A quadcopter needs a lower centre plate that also holds the main switch, which an emergency stop opens, and distributes 48 A at 11.1 V to four speed controllers. Origin: plate centre; the arms lie at 45, 135, 225 and 315°.

- Each arm's two feet end at radius 56.5 mm. Their M2.5 screws are at radius 52.5 mm, 11 mm either side of the arm's line.
- Four spacers stand on the plate at (±38.5, ±12), with 7.1 mm spigots, 1.2 mm long.
- A flight controller, 48 x 44 mm, goes at (70, 0), on M3 screws in a 30.5 mm square.
- A stop socket with two pins, 2 mm apart, sits at (0, -54.5). Two outlet wires, 4 mm apart, are soldered at (8, 31).
- Thrust pulls each arm's feet outward with about 37 N.
- 500 a year, at low cost.

One plate has to be both structure and circuit, so I use FR4 board, 1.6 mm thick, which a board supplier drills and routes in the same job. A metal plate would need a second, insulated board.

The outline is 180 x 116 mm. Its sloping edges lie 60 mm from the centre, 3.6 mm beyond the arms' feet. Tabs 56 mm wide reach out along x. On each, two 3.4 mm slots end where the flight controller's screws go, so it fits on either tab.

The spacer holes are 7.3 mm, an easy fit for the 7.1 mm spigots, and the 1.6 mm thickness keeps those from poking through. Arm screws have 2.9 mm holes, the outlet wires 1.1 mm and the socket pins 0.8 mm.

Rounded windows open the middle of each side, the tab roots and the space between each pair of feet. Three more slots cross the centre.

The part in FreeCAD (millimetres):

```python
"""Bottom plate. Frame plate, main switch and power distribution board in one."""

import math
import FreeCAD as App
import Part
from FreeCAD import Vector

UPRIGHT_X = 38.5
UPRIGHT_Y = 12
PILLAR_HOLE_D = 7.3
CLEAR = {2.5: 2.9, 3: 3.4, 4: 4.5, 5: 5.5, 8: 9}  # ISO 273, medium
ARM_ANGLES = (45, 135, 225, 315)
FOOT_R = 52.5
FOOT_Y = 11
FOOT_HOLES = [(FOOT_R, -FOOT_Y), (FOOT_R, FOOT_Y)]
BOARD_T = 1.6
BOTTOM_L, BOTTOM_W, BOTTOM_FLAT, TAB_W, TAB_ROOT, TAB_CORNER = 180, 116, 54, 56, 57, 4
SIDE_WINDOW_Y, TAB_WINDOW_X, FORK_WINDOW_R = 46, 49, 50
BRANCH_AT, BRANCH_PITCH, BRANCH_HOLE = (8, 31), 4, 1.1
STOP_SOCKET_AT = (0, -54.5)
FC_X = 70
FC_HOLES = 30.5
PH = {"pitch": 2, "hole": 0.8, "width": 4.5, "ends": 3.9, "height": 6, "grip": 2}
UPRIGHTS = [Vector(x, y, 0) for x in (-UPRIGHT_X, UPRIGHT_X) for y in (-UPRIGHT_Y, UPRIGHT_Y)]

CUT_H = BOARD_T + 2  # cutters stand out 1 mm on both sides


def polar(radius, angle):
    return Vector(radius * math.cos(math.radians(angle)), radius * math.sin(math.radians(angle)), 0)


def on_arm(angle, radius, aside):
    return App.Rotation(Vector(0, 0, 1), angle).multVec(Vector(radius, aside, 0))


def pin_row(middle, pitch, poles, angle):
    return [Vector(*middle, 0) + polar((k - (poles - 1) / 2) * pitch, angle) for k in range(poles)]


def upright_edges(shape):
    return [e for e in shape.Edges if e.BoundBox.ZLength > BOARD_T / 2]


def window(length, width, radius, at, angle=0):
    box = Part.makeBox(length, width, CUT_H, Vector(-length / 2, -width / 2, 0))
    box = box.makeFillet(radius, upright_edges(box))
    box.Placement = App.Placement(at, App.Rotation(Vector(0, 0, 1), angle))
    return box


def slot(centres, width, at):
    c, r = centres / 2, width / 2
    wire = Part.Wire([
        Part.LineSegment(Vector(-c, -r, 0), Vector(c, -r, 0)).toShape(),
        Part.Arc(Vector(c, -r, 0), Vector(c + r, 0, 0), Vector(c, r, 0)).toShape(),
        Part.LineSegment(Vector(c, r, 0), Vector(-c, r, 0)).toShape(),
        Part.Arc(Vector(-c, r, 0), Vector(-c - r, 0, 0), Vector(-c, -r, 0)).toShape(),
    ])
    return Part.Face(wire).extrude(Vector(0, 0, CUT_H)).translated(at)


BOTTOM_SCREWS = [on_arm(a, *at) for a in ARM_ANGLES for at in FOOT_HOLES]
STOP_PINS, BRANCH_PINS = pin_row(STOP_SOCKET_AT, PH["pitch"], 2, 0), pin_row(BRANCH_AT, BRANCH_PITCH, 2, 0)

quarter = [(BOTTOM_L / 2, TAB_W / 2 - TAB_CORNER), (BOTTOM_L / 2 - TAB_CORNER, TAB_W / 2), (TAB_ROOT, TAB_W / 2), (BOTTOM_FLAT / 2, BOTTOM_W / 2)]
half = quarter + [(-x, y) for x, y in reversed(quarter)]
points = [Vector(x, y, 0) for x, y in half + [(-x, -y) for x, y in half]]
outline = Part.Face(Part.makePolygon(points + points[:1]))
plate = outline.extrude(Vector(0, 0, BOARD_T))
plate = plate.makeFillet(10, [e for e in upright_edges(plate) if abs(e.CenterOfMass.x) < TAB_ROOT + 1])

cutters = []
for side in (-1, 1):
    cutters.append(window(31, 12, 2, Vector(0, side * SIDE_WINDOW_Y, 0)))
    cutters.append(window(8, 24, 2, Vector(side * TAB_WINDOW_X, 0, 0)))
for a in ARM_ANGLES:
    cutters.append(window(11, 10, 1.5, polar(FORK_WINDOW_R, a), a))
for x in (-FC_X, FC_X):
    for y in (-FC_HOLES / 2, FC_HOLES / 2):
        cutters.append(slot(FC_HOLES, CLEAR[3], Vector(x, y, 0)))
cutters.append(slot(37 - CLEAR[3], CLEAR[3], Vector(0, 0, 0)))
for y in (-9, 9):
    cutters.append(slot(27 - CLEAR[3], CLEAR[3], Vector(0, y, 0)))
for places, d in ((UPRIGHTS, PILLAR_HOLE_D), (BOTTOM_SCREWS, CLEAR[2.5]), (BRANCH_PINS, BRANCH_HOLE), (STOP_PINS, PH["hole"])):
    for at in places:
        cutters.append(Part.makeCylinder(d / 2, CUT_H, at))

result = plate.cut([c.translated(Vector(0, 0, -1)) for c in cutters])
Part.show(result)
```
